Stop a ring coil from rattling in its case. The coil weighs a little over 100 g and its core is sensitive to pressure, so hold it softly at both ends.

With the coil's axis and end face as datum, the flat case floor lies 0.95 mm away. The coil's bore is 45.7 mm and its outside 59.2. A thin insulating liner fills the bore's edge and stands out 0.65 mm past the end face; your part must not lie on it. The case wall is 59.4 across there. Aim for a squeeze of 25 to 40%, so that tolerances neither free the coil nor load it hard. Two go in each product, 100,000 a year.

Foam takes up the tolerance with little force, and a flat ring can be cut from sheet in one stroke of a steel-rule die.

Sheet of 1.5 mm squeezed into 0.95 is compressed by 37%, inside the range asked for. The hole is 46 mm, which passes round the 45.7 mm liner with 0.15 to spare on each side. The outside is 57 mm: this covers the flat part of the coil's end and leaves 1.2 mm to the case wall, so the foam can spread.

The ring is 5.5 mm wide, enough to cut cleanly and handle without tearing.

The model, in build123d:

```python
"""Coil pad."""

from build123d import *

PAD_ID, PAD_OD, PAD_T = 46, 57, 1.5  # squeezed to 0.95
UP = (Align.CENTER, Align.CENTER, Align.MIN)

with BuildPart() as pad:
    Cylinder(PAD_OD / 2, PAD_T, align=UP)
    Hole(PAD_ID / 2)

result = pad.part
```
